- In an immersed two-stage pump, it leads returning liquid to the upper impeller's eye.
- Datum: shaft axis, on the upper face of a flat steel plate; z up, mm.
- The part stands on that plate. The upper stage's casing, 77 across and open downward, stands on it at z 15.5.
- Return pipe, 12 outside and 10 inside, comes down at (34, −53) and ends at z 12.
- Upper impeller: 62 across, eye 26; its vanes pass at z 16.5.
- A 12 mm spacer turns on the axis; a floating 15 mm bush round it, which does not turn, reaches z 4.
- Three M4 screws at radius 52, at 90°, 210° and 330°, clamp the whole stack.
- Flow 20 l/min; pressure inside up to 0.4 bar below the bath's.
- Water and glycol, −20 to 100 °C.
- 1,500 a year.

Liquid comes in at the side and must leave upward round the shaft. The part is therefore an upturned dish on the plate: a 74 mm chamber with a 16 mm wide channel out to the pipe. At 13 mm high the channel passes 20 l/min at about 1.6 m/s, against 4.2 m/s in the pipe, so it adds little loss. A 26 mm eye in the roof matches the impeller's.

PPS with 40% glass keeps its shape in hot glycol. It is moulded with 2.5 mm walls and 1° of draft.

The roof stays flat to its edge, about 78 mm across, so the next casing's round rim seats on it. The same flat face runs 1 mm under the vanes. The pipe enters through a 12.2 mm hole.

Three columns, 9.5 mm at the foot, carry the screws' clamping force straight through the height, so the thin dish is not squeezed. Their bores taper from 4.8 to 4.5 mm to release from the mould.

The model, in build123d:

```python
"""Suction cover."""

from math import cos, radians, sin, tan
from build123d import *

M4_CLEAR = 4.5
PIPE_D = 12
SLIP = 0.2
RETURN = (34, -53)
POST_R = 52
PUMP_POSTS = [(POST_R * cos(radians(a)), POST_R * sin(radians(a))) for a in (90, 210, 330)]
PUMP_WALL = 2.5
CASING_H = 15.5
EYE_D = 26
CHAMBER_D = 74
CHANNEL_W = 16
CUT = Mode.SUBTRACT
LOW = (Align.CENTER, Align.CENTER, Align.MIN)
X = Vector(1, 0, 0)
Z = Vector(0, 0, 1)


def rod(d, z0, z1, mode=Mode.ADD, draft=0):
    """A round from z0 to z1 that is d across at z0 and narrows from there by its draft."""
    with Locations(Plane((0, 0, z0), x_dir=X, z_dir=Z * (z1 - z0))):
        if draft:
            Cone(d / 2, d / 2 - abs(z1 - z0) * tan(radians(draft)), abs(z1 - z0), align=LOW, mode=mode)
        else:
            Cylinder(d / 2, abs(z1 - z0), align=LOW, mode=mode)


def holes(d, places, plane=Plane.XY, reach=3):
    with Locations(plane), Locations(*places):
        Cylinder(d / 2, 2 * reach, mode=CUT)


def level(part, z):
    """The edges at height z."""
    return part.edges().filter_by_position(Axis.Z, z - 0.01, z + 0.01)


def roots(part, z):
    """The edges at which walls rise from a flange whose top is at height z."""
    return [edge for wall in part.faces() if wall.center().Z > z + 1 for edge in level(wall, z)]


def pump_shell(d, high, channel, eye=EYE_D, seat=False):
    """A chamber of diameter d, open at z = 0, with an eye, a side channel and three ears. seat: its back stays flat to the edge, for the next shell."""
    with BuildPart() as shell:
        with BuildSketch():
            for place in PUMP_POSTS:
                SlotCenterPoint(Vector(place) * 0.8, place, 11)
        extrude(amount=PUMP_WALL)
        for grow, mode in ((PUMP_WALL, Mode.ADD), (0, CUT)):
            deep = high - PUMP_WALL + grow
            with BuildPart(mode=mode) as cup:
                rod(d + 2 * grow, 0, deep, draft=1)
                with BuildSketch():
                    SlotCenterPoint((Vector(channel[0]) + Vector(channel[1])) / 2, channel[1], CHANNEL_W + 2 * grow)
                extrude(amount=deep, taper=1)
                fillet(cup.edges(Select.NEW).filter_by_position(Axis.Z, 1, deep - 1), 1.5 * PUMP_WALL - grow)
                if not (seat and grow):
                    fillet(level(cup, deep), PUMP_WALL / 2 + grow)
        fillet(roots(shell, PUMP_WALL), PUMP_WALL / 2)
        holes(M4_CLEAR, PUMP_POSTS)
        Hole(eye / 2)
    return shell.part


with BuildPart() as cover:
    add(pump_shell(CHAMBER_D, CASING_H, [(12, -16), RETURN], seat=True))
    with Locations(*PUMP_POSTS):
        rod(9.5, 0, CASING_H, draft=1)
        fillet(level(cover, PUMP_WALL) & cover.edges(Select.LAST), PUMP_WALL / 4)
        rod(M4_CLEAR, CASING_H, 0, CUT, draft=-0.6)
    holes(PIPE_D + SLIP, [RETURN], Plane.XY.offset(CASING_H))

result = cover.part
```
